A robot arm stands on a carriage, and this is the carriage's top. The centre of the arm's base is the datum.

The base has a 486 mm foot, held by eight M14 screws on a 452 mm circle starting at 22.5° and located by two 10 mm pins at x 0, y ±226. Below, two side frames are held by M16 bolts at x ±455, y ±165 and ±365. They are 30 mm thick and 800 mm long, with outer faces at x ±470. They carry the rail blocks, so this part sets how true the blocks lie to each other.

Cables rise through it beside the rear frame, at x −440 to −414, y −176 to −70, in a slot that an edge grommet lines. A connector box, its fittings and the base's skirt are screwed on top, and an earth screw is needed: M6, at x −390, y −70. The box stands on four M6 pillars at x −375 and −295, y ±171. Inside it, a cable clamp takes one M6 at x −356, y 0, a connector two M5 at x −426, y ±32, and a battery board four M3 at x −430 and −370, y 50 and 140. The skirt's angles take seven M5 on a 575.5 mm circle, every 45° from 0° but none at 180°.

Expect 4 kN of weight and 3500 N m of tilting. Chips and coolant fall on it. 120 a year.

Two faces matter here: the upper one seats the base, and the lower one lines up the side frames and their rail blocks. As-rolled plate is neither flat nor parallel enough, so I start from 20 mm S235 and mill both faces down to 15 mm.

The plate spans 910 mm between the bolt rows. Tilting gives 3500 / 0.91 = 3.8 kN at each row. At the edge of the foot, 212 mm inward, that bends the plate with 815 N m. The round foot doesn't load the full 800 mm width, so I count only its own 486 mm: 45 MPa. The weight adds about 23 MPa. Together that is 68 MPa, under a third of the steel's yield of 225 MPa.

The M14 screws thread straight into the plate. Its 15 mm gives slightly more than one diameter of thread, while the worst pull on a screw is only about 4 kN.

The outline is 940 × 800 mm, flush with the side frames. Its corners have a 15 mm radius, and its edges a 0.5 mm chamfer for hands.

Coolant would rust the bare steel, so the plate is painted. The seats of the base and the side frames, the pin holes, the threads and the spot under the earth terminal stay bare.

The model, in build123d:

```python
"""Carriage plate. Both faces are milled flat and parallel from thicker plate: one seats the base, and the other sets the side frames and their rail blocks to each other.
x and y start at the centre of the arm's base; z runs up from the underside of the track, 310 mm below the upper face."""

import math
from typing import NamedTuple
from build123d import *

CARRIAGE_TOP = 310
UP = (0, 0, 1)
DOWN = (0, 0, -1)
LEAD_IN = 0.8
EDGE_BREAK = 0.5


class Thread(NamedTuple):
    pitch: float
    core: float
    clearance: float
    counterbore: float
    head: float
    key: float


METRIC = {3: Thread(0.5, 2.5, 3.4, 6.5, 5.5, 2.5), 4: Thread(0.7, 3.3, 4.5, 8, 7, 3), 5: Thread(0.8, 4.2, 5.5, 10, 8.5, 4), 6: Thread(1, 5, 6.6, 11, 10, 5),
          8: Thread(1.25, 6.8, 9, 14, 13, 6), 10: Thread(1.5, 8.5, 11, 18, 16, 8), 12: Thread(1.75, 10.2, 13.5, 20, 18, 10),
          14: Thread(2, 12, 15.5, 24, 21, 12), 16: Thread(2, 14, 17.5, 26, 24, 14)}


def polar(radius, angle, x=0, y=0):
    return x + radius * math.cos(math.radians(angle)), y + radius * math.sin(math.radians(angle))


def ring(count, diameter, start=0, x=0, y=0, skip=()):
    return [polar(diameter / 2, a, x, y) for a in (start + 360 * k / count for k in range(count)) if a not in skip]


def corners(across_x, across_y, x=0, y=0):
    return [(x + i * across_x / 2, y + j * across_y / 2) for i, j in ((1, 1), (-1, 1), (-1, -1), (1, -1))]


def at_z(z, points=((0, 0),)):
    return [(x, y, z) for x, y in points]


def axis(origin, z_dir, x_dir=None):
    """A place whose z runs along z_dir."""
    return Location(Plane(origin=origin, x_dir=x_dir, z_dir=z_dir))


class Holes(NamedTuple):
    """Equal holes: their mouths, the way the tool goes in, and their sizes."""
    points: list
    way: tuple
    d: float
    depth: float
    kind: str = "drill"  # drill, tap, ream, seat (bored to H7) or pocket
    blind: bool = True
    sink: float = 0  # depth of the counterbore
    sink_d: float = 0
    pitch: float = 0
    proud: float = 0  # the counterbore starts this far outside the mouth
    cone: float = 0  # diameter of the countersink

    @property
    def core(self):
        return METRIC[self.d].core if self.d in METRIC and self.pitch == METRIC[self.d].pitch else self.d - self.pitch

    @property
    def drilled(self):
        return self.depth + (math.ceil(2 * self.pitch) if self.blind else 0)

    def places(self, inward=0):
        return [axis(Vector(p) + Vector(self.way) * inward, -Vector(self.way)) for p in self.points]


def clear(points, way, size, through, sink=0, proud=0):
    return Holes(points, way, METRIC[size].clearance, through, "drill", False, sink, METRIC[size].counterbore if sink else 0, proud=proud)


def tapped(points, way, size, depth, blind=True, pitch=0):
    return Holes(points, way, size, depth, "tap", blind, pitch=pitch or METRIC[size].pitch)


def reamed(points, way, d, depth, blind=True):
    return Holes(points, way, d, depth, "ream", blind)


def cutter(h):
    """What one hole takes away, along -z from its mouth."""
    r, top = h.d / 2, h.proud + 0.5
    if h.sink:
        line = [(h.sink_d / 2, top), (h.sink_d / 2, -h.sink), (r, -h.sink)]
    elif h.cone or h.kind == "seat":
        mouth = h.cone / 2 or r + LEAD_IN
        line = [(mouth, top), (mouth, 0), (r, r - mouth)]
    else:
        line = [(r, top)]
    line.append((r, -h.depth - (0 if h.blind else 0.5)))
    if h.kind == "tap" and h.blind:
        line += [(h.core / 2, -h.depth), (h.core / 2, -h.drilled)]
    return Solid.revolve(Face(Wire.make_polygon([(r, 0, z) for r, z in [(0, top), *line, (0, line[-1][1])]])), 360, Axis.Z)


def drill(*groups):
    """Cuts holes into the part that is being built."""
    for h in groups:
        with Locations(*h.places()):
            add(cutter(h), mode=Mode.SUBTRACT)


def outline(*points, plane=Plane.XY):
    """A sketch through points (x, y), or (x, y, radius) at a rounded corner."""
    with BuildSketch() as sketch:
        Polygon(*[p[:2] for p in points], align=None)
        for p in points:
            if len(p) > 2:
                fillet(sketch.vertices().sort_by_distance(p[:2])[0], p[2])
    face = sketch.face()
    return plane * (face if face.normal_at().Z > 0 else -face)


def oblong(x0, x1, y0, y1, radius=0):
    return outline(*[(*p, radius) if radius else p for p in ((x0, y0), (x1, y0), (x1, y1), (x0, y1))])


def prism(sketch, z0, z1, mode=Mode.ADD):
    extrude(Pos(0, 0, z0) * sketch, z1 - z0, dir=UP, mode=mode)


def rims(part):
    """The edges round a plate's two faces."""
    faces = part.faces().sort_by(Axis.Z)
    return [*faces[0].outer_wire().edges(), *faces[-1].outer_wire().edges()]


CLIP_HOLE, CLAMP_HOLE = [clear(at_z(5, [(x, 0)]), DOWN, size, 5) for x, size in ((30, 8), (22, 6))]
CARRIAGE_HALF = 470
CARRIAGE_END = 400
TOP_THICK = 15
PLATE_LOW = CARRIAGE_TOP - TOP_THICK
SIDE_THICK = 30
SIDE_IN = CARRIAGE_HALF - SIDE_THICK
SIDE_BOLTS = [(CARRIAGE_HALF - SIDE_THICK / 2, y) for y in (-365, -165, 165, 365)]
WINDOW_Y = 123
WINDOW_HALF = 55
DUCT_HALF = WINDOW_HALF - 2
BASE_BOLTS, BASE_DOWELS = ring(8, 452, 22.5), ring(2, 452, 90)
PLATE_CORNER = 15
PLATE_OUTLINE = oblong(-CARRIAGE_HALF, CARRIAGE_HALF, -CARRIAGE_END, CARRIAGE_END, PLATE_CORNER)
PLATE_SLOT = oblong(-SIDE_IN, -SIDE_IN + 26, -WINDOW_Y - DUCT_HALF, -WINDOW_Y + DUCT_HALF, 5)
BOX_HALF = 183
BOX_PILLARS = corners(80, 2 * BOX_HALF - 24, -335)
BATTERY_AT, BATTERY_SIZE = (-400, 95), (70, 100)
BATTERY_PATTERN = corners(BATTERY_SIZE[0] - 10, BATTERY_SIZE[1] - 10)
TERMINAL_AT, TERMINAL_PATTERN = (-426, 0), [(0, -32), (0, 32)]
PLATE_HOLES = clear(at_z(CARRIAGE_TOP, [(hand * x, y) for x, y in SIDE_BOLTS for hand in (1, -1)]), DOWN, 16, TOP_THICK)
PLATE_DOWELS = reamed(at_z(CARRIAGE_TOP, BASE_DOWELS), DOWN, 10, TOP_THICK, False)
BOX_CLAMP_X = -378
DRUM_D, DRUM_SHEET, DRUM_SCREW_ANGLES = 610, 2, [a for a in range(0, 360, 45) if a != 180]
ANGLE_REACH = 15
SKIRT_SEAT = DRUM_D / 2 - DRUM_SHEET - 0.25
CARRIAGE_EARTH = tapped(at_z(CARRIAGE_TOP, [(-390, -70)]), DOWN, 6, TOP_THICK, False)
PLATE_TAPS = [tapped(at_z(CARRIAGE_TOP, BASE_BOLTS), DOWN, 14, TOP_THICK, False), CARRIAGE_EARTH,
              tapped(at_z(CARRIAGE_TOP, [*BOX_PILLARS, (BOX_CLAMP_X + CLAMP_HOLE.points[0][0], 0)]), DOWN, 6, TOP_THICK, False),
              tapped(at_z(CARRIAGE_TOP, [(BATTERY_AT[0] + x, BATTERY_AT[1] + y) for x, y in BATTERY_PATTERN]), DOWN, 3, 8),
              tapped(at_z(CARRIAGE_TOP, [(TERMINAL_AT[0] + x, TERMINAL_AT[1] + y) for x, y in TERMINAL_PATTERN] + [polar(SKIRT_SEAT - ANGLE_REACH, a) for a in DRUM_SCREW_ANGLES]),
                     DOWN, 5, TOP_THICK, False)]

with BuildPart() as part:
    prism(PLATE_OUTLINE - PLATE_SLOT, PLATE_LOW, CARRIAGE_TOP)
    chamfer(rims(part), EDGE_BREAK)
    drill(PLATE_HOLES, PLATE_DOWELS, *PLATE_TAPS)

result = part.part
```
